- The fixed outer tube of a telescopic lift column that carries a robot arm.
- Datum: the column's axis, and heights from the ground.
- Foot: joined all round to an aluminium flange, top at 266.1, opening 120 square.
- Inside it a 116 square tube rises 250 mm. Four acetal pads, one a side at 687, fill 2 mm between the tubes. Each has two 10 mm pegs, 36 apart, that reach 3.5 mm beyond its shim. Four more pads, 70 wide and centred on the faces of the inner tube's foot, slide on this tube's inner faces from 313 up to 563.
- Top: a plastic collar fits over it, with its ledge at 700. Two M4 screws hold it at 687: on the +x face at y 40, and on the +y face at x 40.
- Sensors on the +x face: M8 x 1 at y 44, heights 294 and 528; M12 x 1 at y -44, height 294.
- The cabinet's opening round it is 130 square.
- Load: 150 N m of bending, 1.2 kN on one pad. 40 a year.

Two millimetres a side round a 116 mm tube make the inside 120 square, and the cabinet's opening allows little more than 128 outside. That leaves a 4 mm wall.

Bending hardly troubles the tube as a whole: 150 N m on a section modulus of 79,500 mm³ is 1.9 MPa. A pad's 1.2 kN works the wall far harder, as it bends one face between its corners. Near the top edge a strip some 60 mm high takes about 16 N m, which on 160 mm³ is 100 MPa, against a yield strength of 170 MPa. With a 3 mm wall it would be about 180 MPa. The wall is needed for that, and for what sits in it. The pads' pegs end within its thickness, so the collar slides over a flush face, and the M12 x 1 sensor gets four turns of thread.

The section is constant, so the tube is extruded in 6063-T6 and sawn to 434 mm, with R6 corners outside and R2 inside. That alloy can be fillet-welded to the flange. Afterwards it only needs drilling and tapping: eight peg holes near the top, two M4 and three sensor threads. Anodising gives it a hard surface.

The model, in CadQuery:

```python
"""First tube."""

import cadquery as cq

HEAVY = 9.53
DECK_Z = 247
TUBE_WALL, TUBE_R = 4, 6
side, low, high = 128, DECK_Z + 2 * HEAVY, 700
PAD_IN = 13
PEG_D = 10
PEG_AT = 18
SENSOR_Z, SENSOR_Y, DOWN_SENSOR = (294, 528), 44, (12, 56)

pad_height = high - PAD_IN
depth = TUBE_WALL + 0.5


def square(side, radius):
    """A square bar with rounded corners, as long as the tube."""
    return (
        cq.Workplane("XY", origin=(0, 0, low))
        .rect(side, side)
        .extrude(high - low)
        .edges("|Z")
        .fillet(radius)
    )


tube = square(side, TUBE_R).cut(square(side - 2 * TUBE_WALL, 2))

# peg holes in all four walls
for plane in ("YZ", "XZ"):
    pegs = (
        cq.Workplane(plane)
        .pushPoints([(-PEG_AT, pad_height), (PEG_AT, pad_height)])
        .circle(PEG_D / 2)
        .extrude(side, both=True)
    )
    tube = tube.cut(pegs)

# cap screws, one in the +X wall and one in the +Y wall
x_wall = cq.Workplane("YZ", origin=(side / 2, 0, 0))
y_wall = cq.Workplane("XZ", origin=(0, side / 2, 0))
tube = tube.cut(x_wall.center(40, pad_height).circle(4 / 2).extrude(-depth))
tube = tube.cut(y_wall.center(40, pad_height).circle(4 / 2).extrude(depth))

# sensors in the +X wall
sensors = x_wall.pushPoints([(SENSOR_Y, z) for z in SENSOR_Z]).circle(8 / 2).extrude(-depth)
down_sensor = x_wall.center(-SENSOR_Y, SENSOR_Z[0]).circle(DOWN_SENSOR[0] / 2).extrude(-depth)
tube = tube.cut(sensors).cut(down_sensor)

result = tube
```
